Main body of a fanless desk electronics box. Datum: centre of its open underside; x right, y rear, z up; mm.

- Board: x ±32.7, y ±28.2, and out to x -38.5 within y ±21.2; top at z 6.4; M2 screws at (±30, ±24).
- Chips, 1.8 W together: tops z 7.65 at (14, 0) and z 7.25 at (-18, 5.1); 10 x 10 x 1.5 pads, squeezed 20–30%.
- Cover: 78.1 x 58.1 x 1.2, R6.05; M2 screws at (±35, ±23.5).
- Left: USB-C socket 8.94 x 3.2 at y 9, z 8, mouth x -39.95; network jack's mouth 11.9 wide at y -9, z 3.1–12.9.
- Rear mouths at y 28.3: HDMI 14 x 4.55 (x -17.5, z 9.8); USB-C grip 12.35 x 6.5 (-0.5, 8); USB-A 12.5 x 5.12 (16.5, 10.2).
- Earthing foam meets the roof at z 15.5.
- Button 10.84 x 5.84, x 33–40, z 8.75; 50 N.
- Light pipe at (0, -25): Ø2.3 from z 8.6, Ø1.1 from 15.3 to 17.3.
- Matches grey metal computers; no visible joints. Milling cutters under 6 mm go no deeper than 10.
- 50,000 a year.

The shell must spread the chips' heat and show no joint, so it is one piece of 6061-T6, with its open side below. At this volume a forged tray saves most of the chips of milling from solid. It is then milled all over, tumbled and anodised, with the earthing faces masked.

The outside is 80 x 60 x 17.5 mm, with a 2 mm roof. Pocket corners are R3.2 for a 6 mm cutter. Stepped corner blocks carry the board at z 6.4 and the cover at z 1.3, with M2 threads 5.5 mm deep.

Pedestals reach down to 1.15 mm from each chip, which squeezes the pads by 23%. The rear wall has a bay 0.7 mm deep so that plugs come closer to their sockets, and the data opening of 13 x 7.1 mm admits the plug's grip. The button runs in a boss 7 mm long. A stepped bore takes the light pipe, and its drill point leads the tip into the 1.3 mm dot.

The part in CadQuery (millimetres):

```python
"""Shell."""

import cadquery as cq

LENGTH, WIDTH, HEIGHT = 80, 60, 17.5
CORNER = 7
EDGE, PORT_EDGE = 0.3, 0.2  # chamfers
ROOF, WALL, PORT_WALL = 2, 1.5, 1.2  # the left wall is the thin one
LIP, REBATE = 0.8, 1.3  # rim round the cover
INSIDE_R, BLOCK_R, BOSS_R = 3.2, 2, 2.5
POSTS = [(x, y) for x in (-35, 35) for y in (-23.5, 23.5)]  # cover screws
SEATS = [(x, y) for x in (-30, 30) for y in (-24, 24)]  # board screws
POST_X, SEAT_X, BLOCK_Y = 33, 28, 21.5  # inner faces of the stepped corner blocks
THREAD, THREAD_DEPTH, TAP_DRILL, TAP_DRILL_DEPTH = 2, 5.5, 1.6, 6.5  # M2; the last 1.2 is the tap's lead
BOARD_TOP = 6.4
CPU_AT = (14, 0)
CPU_H = 1.25
BRIDGE_AT = (-18, 5.1)
BRIDGE_H = 0.85
PAD_W, PAD_R, PAD_T, SQUEEZE = 10, 1, 1.5, 0.35
PEDESTALS = [(*at, BOARD_TOP + h + PAD_T - SQUEEZE) for at, h in ((CPU_AT, CPU_H), (BRIDGE_AT, BRIDGE_H))]
POWER_Y, LAN_Y = 9, -9
USB_C_OPENING = (9.4, 3.8, 1.5)
LAN_OPENING_W, LAN_OPENING_TOP, LAN_OPENING_H = 12.4, 13.3, 7.8
LAN_NOTCH_W, LAN_NOTCH_Z, LAN_OPENING_R = 7, 3, 0.5
DATA_X, PORT_PITCH = -0.5, 17
HDMI_X, USB_A_X = DATA_X - PORT_PITCH, DATA_X + PORT_PITCH
BAY, BAY_Z, BAY_DEPTH = (57, 13, INSIDE_R), 9.5, 0.7
PORT_PLAY = 0.4  # round the HDMI and USB-A mouths
DATA_OPENING = (13, 7.1, 1)  # takes the grip of a USB Type-C plug, 12.35 x 6.5 at most
USB_C_Z = 1.6
USB_A_MOUTH = (12.5, 5.12)
USB_A_Z = 3.8
HDMI_MOUTH = (14, 4.55)
HDMI_KEY = 1.5
HDMI_Z = 3.4
BUTTON_W = 11
BUTTON_H = 6
BUTTON_Z = HEIGHT / 2
GUIDE_L, GUIDE_W = LENGTH / 2 - POST_X, 17
LIGHT_AT = (0, -25)
DOT_D = 1.3
PIPE_BORE = 2.4
PIPE_Z = 8.6
FUNNEL = 0.72  # the drill's point leads the pipe's tip into the dot
LIGHT_BOSS_L = 10  # from the front face
LEFT = cq.Plane((-LENGTH / 2, 0, 0), (0, -1, 0), (-1, 0, 0))
REAR = cq.Plane((0, WIDTH / 2, 0), (-1, 0, 0), (0, 1, 0))
BAY_FLOOR = cq.Plane((0, WIDTH / 2 - BAY_DEPTH, 0), (-1, 0, 0), (0, 1, 0))
RIGHT = cq.Plane((LENGTH / 2, 0, 0), (0, 1, 0), (1, 0, 0))


def rounded_rect(width, height, radius, at=(0, 0)):
    return cq.Sketch().rect(width, height).vertices().fillet(radius).moved(cq.Location(cq.Vector(*at)))


def plan(inset=0):
    return rounded_rect(LENGTH - 2 * inset, WIDTH - 2 * inset, CORNER - inset)


def pocket(block_x, depth, light_boss=False):
    """The room between the walls, the corner blocks and the button's guide."""
    left, right, rear = PORT_WALL - LENGTH / 2, LENGTH / 2 - WALL, WIDTH / 2 - WALL

    def is_inner(edge):
        c = edge.Center()
        return left + 1 < c.x < right - 1 and abs(c.y) < rear - 1

    guide = cq.Workplane("XY").center(POST_X + GUIDE_L / 2, 0).rect(GUIDE_L, GUIDE_W).extrude(depth)
    room = (
        cq.Workplane("XY")
        .center((left + right) / 2, 0)
        .rect(right - left, 2 * BLOCK_Y)
        .extrude(depth)
        .union(cq.Workplane("XY").rect(2 * block_x, 2 * rear).extrude(depth))
        .cut(guide)
    )
    room = room.edges("|Z").filter(is_inner).fillet(BLOCK_R)
    if light_boss:
        boss = (
            cq.Workplane("XY")
            .center(LIGHT_AT[0], -WIDTH / 2)
            .slot2D(2 * LIGHT_BOSS_L, 2 * BOSS_R, 90)
            .extrude(depth)
        )
        room = room.cut(boss)
    return room.edges("|Z").filter(lambda e: not is_inner(e)).fillet(INSIDE_R)


def hdmi_outline(grow, at):
    w, h = HDMI_MOUTH[0] / 2 + grow, HDMI_MOUTH[1] / 2 + grow
    points = [(w, h), (-w, h), (-w, HDMI_KEY - h), (HDMI_KEY - w, -h), (w - HDMI_KEY, -h), (w, HDMI_KEY - h), (w, h)]
    return cq.Sketch().polygon(points).vertices().fillet(0.4 + grow).moved(cq.Location(cq.Vector(*at)))


def left_openings():
    w, notch = LAN_OPENING_W / 2, LAN_NOTCH_W / 2
    top, step = LAN_OPENING_TOP, LAN_OPENING_TOP - LAN_OPENING_H
    points = [(w, top), (-w, top), (-w, step), (-notch, step), (-notch, LAN_NOTCH_Z),
              (notch, LAN_NOTCH_Z), (notch, step), (w, step), (w, top)]
    lan = cq.Sketch().polygon(points).vertices().fillet(LAN_OPENING_R).moved(cq.Location(cq.Vector(-LAN_Y, 0)))
    return [lan, rounded_rect(*USB_C_OPENING, at=(-POWER_Y, BOARD_TOP + USB_C_Z))]


def rear_bay():
    return [rounded_rect(*BAY, at=(-DATA_X, BAY_Z))]


def rear_openings():
    return [
        hdmi_outline(PORT_PLAY, (-HDMI_X, BOARD_TOP + HDMI_Z)),
        rounded_rect(*DATA_OPENING, at=(-DATA_X, BOARD_TOP + USB_C_Z)),
        rounded_rect(USB_A_MOUTH[0] + 2 * PORT_PLAY, USB_A_MOUTH[1] + 2 * PORT_PLAY, 0.8,
                     at=(-USB_A_X, BOARD_TOP + USB_A_Z)),
    ]


def button_opening():
    return [cq.Sketch().slot(BUTTON_W - BUTTON_H, BUTTON_H).moved(cq.Location(cq.Vector(0, BUTTON_Z)))]


levels = [
    cq.Workplane("XY").placeSketch(plan(LIP)).extrude(REBATE),
    pocket(POST_X, BOARD_TOP),
    pocket(SEAT_X, PIPE_Z),
    pocket(SEAT_X, HEIGHT - ROOF, light_boss=True),
]
walls = [
    (LEFT, left_openings(), PORT_WALL, PORT_EDGE),
    (REAR, rear_bay(), BAY_DEPTH, PORT_EDGE),
    (BAY_FLOOR, rear_openings(), WALL - BAY_DEPTH, PORT_EDGE),
    (RIGHT, button_opening(), GUIDE_L, EDGE),
]

shell = cq.Workplane("XY").placeSketch(plan()).extrude(HEIGHT).faces("|Z").edges().chamfer(EDGE)
for level in levels:
    shell = shell.cut(level)

for x, y, z in PEDESTALS:
    pedestal = (
        cq.Workplane("XY", origin=(x, y, z))
        .placeSketch(rounded_rect(PAD_W, PAD_W, PAD_R))
        .extrude(HEIGHT - ROOF - z)
    )
    shell = shell.union(pedestal)

for wall, openings, depth, edge in walls:
    shell = shell.cut(cq.Workplane(wall).placeSketch(*openings).extrude(-depth))
    parallel = shell.faces(cq.selectors.ParallelDirSelector(wall.zDir)).vals()
    face = next(f for f in parallel if abs(wall.toLocalCoords(f.Center()).z) < 0.01)
    shell = shell.newObject([e for rim in face.innerWires() for e in rim.Edges()]).chamfer(edge)

for points, z in ((POSTS, REBATE), (SEATS, BOARD_TOP)):
    holes = cq.Workplane("XY", origin=(0, 0, z)).pushPoints(points)
    shell = shell.cut(holes.circle(THREAD / 2).extrude(THREAD_DEPTH))
    shell = shell.cut(holes.circle(TAP_DRILL / 2).extrude(TAP_DRILL_DEPTH))

light = cq.Workplane("XY", origin=(*LIGHT_AT, PIPE_Z))
shell = (
    shell.cut(light.circle(PIPE_BORE / 2).extrude(HEIGHT - ROOF - PIPE_Z))
    .cut(light.circle(DOT_D / 2).extrude(HEIGHT))
    .cut(cq.Workplane(obj=cq.Solid.makeCone(PIPE_BORE / 2, 0, FUNNEL, pnt=cq.Vector(*LIGHT_AT, HEIGHT - ROOF))))
)

result = shell
```
